A quadcopter's body is closed by this plate, which carries a 200 g battery (16 N at full thrust) and, at the front, a camera mount loaded with 12.5 N. Eight M3 standoffs meet it from below at (±12, −70.5), (±12, −28.5), (±16.4, 28.0) and (±15.5, 73) mm from the stack's centre, y towards the tail. Camera side plates 1.5 mm thick, at x = ±10.25, enter it with 4 mm long tabs at y = −59.5 and −37.3. Between them a lens barrel 14.4 mm across, reaching 17 mm from a pivot at y = −58 and 16 mm below the plate, must tilt 45 degrees up. An antenna stalk 5.8 mm thick rises behind the plate, its front at y = 76. Mass counts, carbon-fibre sheet is unavailable, and 4,000 are wanted yearly.

Two neighbours shape the ends. With a straight front edge the lens barrel would meet the plate at about 39 degrees of tilt, so a notch opens forward from 9 to 17 mm wide, leaving a horn on each side for the front standoffs. At the tail the middle is cut back to y = 72, 4 mm clear of the antenna stalk.

Phenolic laminate 2 mm thick, drilled and routed, is lighter than glass-epoxy and is held at eight points. Seven windows with rounded corners take out mass and leave slanting struts between the standoffs.

The tab slots are 1.6 × 4.05 mm with relieved corners, so that square tabs seat fully. The horns leave only 3.4 mm from hole centre to edge, and the tail 3.8 mm. I accept that to keep the plate narrow, though a hard crash may crack it there.

CAD program (FreeCAD, mm):

```python
"""Top plate."""

import math

import FreeCAD as App
import Part
from FreeCAD import Vector

PLATE = 2
SIDE_T = 1.5
M3_HOLE = 3.2
STACK = 30.5  # flight stack standard: M3 on a 30.5 square
REAR_ANGLE = 43
REAR_ARM = App.Placement(Vector(STACK / 2, STACK / 2, 0), App.Rotation(Vector(0, 0, 1), REAR_ANGLE))
REAR_POST = (9.5, 8.5)
NOSE_POST, CAGE_POST, TAIL_POST = (12, -70.5), (12, -28.5), (15.5, 73)
LENS_NOTCH = [(4.5, -60.5, 4), (8, -65, 6), (8.6, -74, 3), (15.5, -74, 3), (14.8, -52, 60)]
TOP = LENS_NOTCH + [(16.5, -31, 30), (19.5, -14, 20), (17, 4, 25), (21, 22, 15), (21, 30, 6), (16, 38, 10), (16, 55, 25), (19.3, 69, 8),
                    (19.3, 76.8, 3), (12, 76.8, 4), (6, 72, 6)]
SIDE_WINDOWS = [[(3.5, -20, 1.2), (10.5, -20, 1.2), (10, -14.5, 3), (3.5, -6, 1.2)],
                [(10, -7, 1.2), (10.5, 9, 10), (15, 18, 1.5), (12, 23, 1.2), (4, 12, 8), (4, 1.5, 8)],
                [(8.5, 35, 1.2), (11, 46, 10), (10.5, 56, 5), (5.5, 64, 1.2), (4, 49, 15)]]
CENTRE_WINDOW = [(0, 17, 1.2), (5, 27, 4), (0, 43, 1.2)]
FPV_W = 19
SIDE_X = FPV_W / 2 + SIDE_T / 2
TAB_Y = (-59.5, -37.3)
TAB_L = 4
TAB_SLOT, SLOT_RELIEF = (SIDE_T + 0.1, TAB_L + 0.05), 0.6


def joined(arcs):
    """A closed wire of arcs (start, mid, end) with straight lines between them."""
    edges = []
    for (start, mid, end), following in zip(arcs, arcs[1:] + arcs[:1]):
        edges.append(Part.Arc(start, mid, end).toShape())
        edges.append(Part.LineSegment(end, following[0]).toShape())
    return Part.Wire(edges)


def outline(corners):
    """A closed flat outline through corners (x, y, radius)."""
    arcs = []
    before, after = corners[-1:] + corners[:-1], corners[1:] + corners[:1]
    for a, (x, y, r), b in zip(before, corners, after):
        corner = Vector(x, y, 0)
        u = (Vector(a[0], a[1], 0) - corner).normalize()
        v = (Vector(b[0], b[1], 0) - corner).normalize()
        half = u.getAngle(v) / 2
        start = corner + u * (r / math.tan(half))
        end = corner + v * (r / math.tan(half))
        mid = corner + (u + v).normalize() * (r / math.sin(half) - r)
        arcs.append((start, mid, end))
    return joined(arcs)


def flipped(corners):
    return [(-c[0], *c[1:]) for c in corners]


def about_y(half):
    """Corners or holes of both sides, from those at +x."""
    return half + flipped([c for c in half[::-1] if c[0]])


def on_arm(arm, point):
    p = arm.multVec(Vector(*point, 0))
    return p.x, p.y


def extruded(wire):
    return Part.Face(wire).extrude(Vector(0, 0, PLATE))


NOSE_POSTS, CAGE_POSTS, TAIL_POSTS = about_y([NOSE_POST]), about_y([CAGE_POST]), about_y([TAIL_POST])
ARM_POSTS = about_y([on_arm(REAR_ARM, REAR_POST)])
TAB_PLACES = about_y([(SIDE_X, y) for y in TAB_Y])
WINDOWS = SIDE_WINDOWS + [flipped(w) for w in SIDE_WINDOWS] + [about_y(CENTRE_WINDOW)]


def tab_slot():
    """Takes a side plate's square tab: the cutter runs out sideways at the four corners."""
    x, y = TAB_SLOT[0] / 2, TAB_SLOT[1] / 2
    r = SLOT_RELIEF
    return joined([
        (Vector(x, y, 0), Vector(x + r, y - r, 0), Vector(x, y - 2 * r, 0)),
        (Vector(x, -y + 2 * r, 0), Vector(x + r, -y + r, 0), Vector(x, -y, 0)),
        (Vector(-x, -y, 0), Vector(-x - r, -y + r, 0), Vector(-x, -y + 2 * r, 0)),
        (Vector(-x, y - 2 * r, 0), Vector(-x - r, y - r, 0), Vector(-x, y, 0)),
    ])


plate = extruded(outline(about_y(TOP)))
for window in WINDOWS:
    plate = plate.cut(extruded(outline(window)))

for x, y in NOSE_POSTS + CAGE_POSTS + ARM_POSTS + TAIL_POSTS:
    plate = plate.cut(Part.makeCylinder(M3_HOLE / 2, PLATE, Vector(x, y, 0)))

slot = extruded(tab_slot())
for x, y in TAB_PLACES:
    plate = plate.cut(slot.translated(Vector(x, y, 0)))

result = plate
Part.show(result)
```
